- Small gear that turns a robot's upper body by walking round a fixed gear.
- Fixed gear: acetal, 72 teeth, module 0.8, 20 degrees, 7 mm wide; centre distance 38.5 mm. The ratio must be 3:1.
- Motor shaft: vertical, pointing down, 5 mm across, with two flats 3 mm apart over its last 6 mm. The flats begin 0.5 mm above the fixed gear's top face.
- The ceiling above is 2 mm over the fixed gear's top face.
- Torque is up to 34 mN m, both ways, at up to 15 rpm.
- It must not drop off the shaft in years of use, and nobody can reach it after assembly.
- Dry, indoors; 10,000 a year.

A 3:1 ratio on 72 teeth means 24 teeth, 19.2 mm across the pitch circle. The tooth load is 0.034 / 0.0096 = 3.5 N, easy for plastic. I mould it in nylon, which runs well dry against acetal.

The two flats carry the torque. The bore is 0.04 mm under the shaft, a press fit with a tapered mouth. A press fit in nylon relaxes with time, and gravity pulls this gear downward. So a 1 mm flange, 21.8 mm across, sits above the teeth and reaches about 2 mm over the fixed gear. If the grip fails, the pinion sinks 0.5 mm and stays in mesh. The flange also clears the ceiling by 0.5 mm.

The teeth are 6 mm long. A ring-shaped pocket between hub and rim leaves walls of 1.5 to 2.6 mm, which cool more evenly than a solid gear and help to keep the teeth round.

The part in build123d (millimetres):

```python
"""Pan pinion. The flats carry the torque; the flange lies over the gear's teeth, so the pinion can't leave its shaft.

Drawn upside down: +Z points down in use, and z = 0 is where the shaft's flats begin, between flange and teeth.
"""

import math
from build123d import *

DRAFT = 0.75
PRESS = 0.04
MODULE, BACKLASH = 0.8, 0.16
PAN_PINION_TEETH = 24
PINION_W = 6
SHAFT_D = 5
SHAFT_FLATS = 3


def polar(radius, degrees):
    return radius * math.cos(math.radians(degrees)), radius * math.sin(math.radians(degrees))


def lean(height, degrees=DRAFT):
    return abs(height) * math.tan(math.radians(degrees))


def leg(hypotenuse, other):
    return math.sqrt(max(hypotenuse**2 - other**2, 0))


def turned(*corners):
    """A solid of revolution about Z through (radius, height) corners."""
    with BuildPart() as solid:
        with BuildSketch(Plane.XZ):
            with BuildLine():
                Polyline(*corners, close=True)
            make_face()
        revolve(axis=Axis.Z)
    return solid.part


def peg(d, tip, root, draft=DRAFT):
    """A boss or core pin along Z, d across at its tip and wider toward its root."""
    return turned((0, tip), (d / 2, tip), (d / 2 + lean(root - tip, draft), root), (0, root))


def drafted(sketch, root, tip, angle=DRAFT):
    """A sketch raised from the height root to the height tip, narrowing by the draft angle."""
    way = (0, 0, math.copysign(1, tip - root))
    with BuildPart() as solid:
        extrude(Pos(0, 0, root) * sketch, amount=abs(tip - root), dir=way)
        if angle:
            draft(solid.faces().filter_by(lambda face: abs(face.normal_at().Z) < 0.01), Plane((0, 0, root), z_dir=way), angle)
    return solid.part


def teeth(count, span=None, inner=0):
    """Involute teeth of 20 degrees, one centred on +X; span gives the first and last tooth of a sector."""
    pitch = MODULE * count / 2
    base, root, tip = pitch * math.cos(math.radians(20)), pitch - 1.25 * MODULE, pitch + MODULE
    involute = lambda r: math.degrees(leg(r, base) / base - math.acos(min(base / r, 1)))
    half = lambda r: 90 / count - math.degrees(BACKLASH / 4 / pitch) + involute(pitch) - involute(r)
    start, step = max(base, root), 360 / count
    first, last = span or (0, count - 1)
    with BuildSketch() as wheel:
        with BuildLine():
            for k in range(first, last + 1):
                for side in (-1, 1):
                    ThreePointArc(*(polar(r, k * step + side * half(r)) for r in (start, pitch, tip)))
                    if start > root:
                        Line(*(polar(r, k * step + side * half(start)) for r in (root, start)))
                Line(*(polar(tip, k * step + side * half(tip)) for side in (-1, 1)))
                if not span or k < last:
                    Line(polar(root, k * step + half(start)), polar(root, (k + 1) * step - half(start)))
            if span:
                ends = first * step - half(start), last * step + half(start)
                ThreePointArc(*(polar(inner, angle) for angle in (ends[0], sum(ends) / 2, ends[1])))
                for angle in ends:
                    Line(polar(inner, angle), polar(root, angle))
        make_face()
    return wheel.sketch


def flatted(d, flats):
    with BuildSketch() as section:
        Circle(d / 2)
        Rectangle(flats, d + 1, mode=Mode.INTERSECT)
    return section.sketch


def flatted_seat(length):
    """The pinions' bore: a press fit on the stepper's flatted shaft, entered from z = 0."""
    with BuildPart() as seat:
        extrude(flatted(SHAFT_D - PRESS, SHAFT_FLATS - PRESS), amount=length)
        add(drafted(flatted(SHAFT_D + 0.5, SHAFT_FLATS + 0.5), 0, 0.5, 35))
    return seat.part


with BuildPart() as pinion:
    extrude(teeth(PAN_PINION_TEETH), amount=PINION_W, dir=(0, 0, 1))
    add(peg(MODULE * PAN_PINION_TEETH + 2.6, -1, 0, 2))
    add([flatted_seat(PINION_W), peg(SHAFT_D + 0.6, 0, -1, 2)], mode=Mode.SUBTRACT)
    add(turned((4, PINION_W), (4.1, 1.2), (6.7, 1.2), (6.8, PINION_W)), mode=Mode.SUBTRACT)

result = pinion.part
```
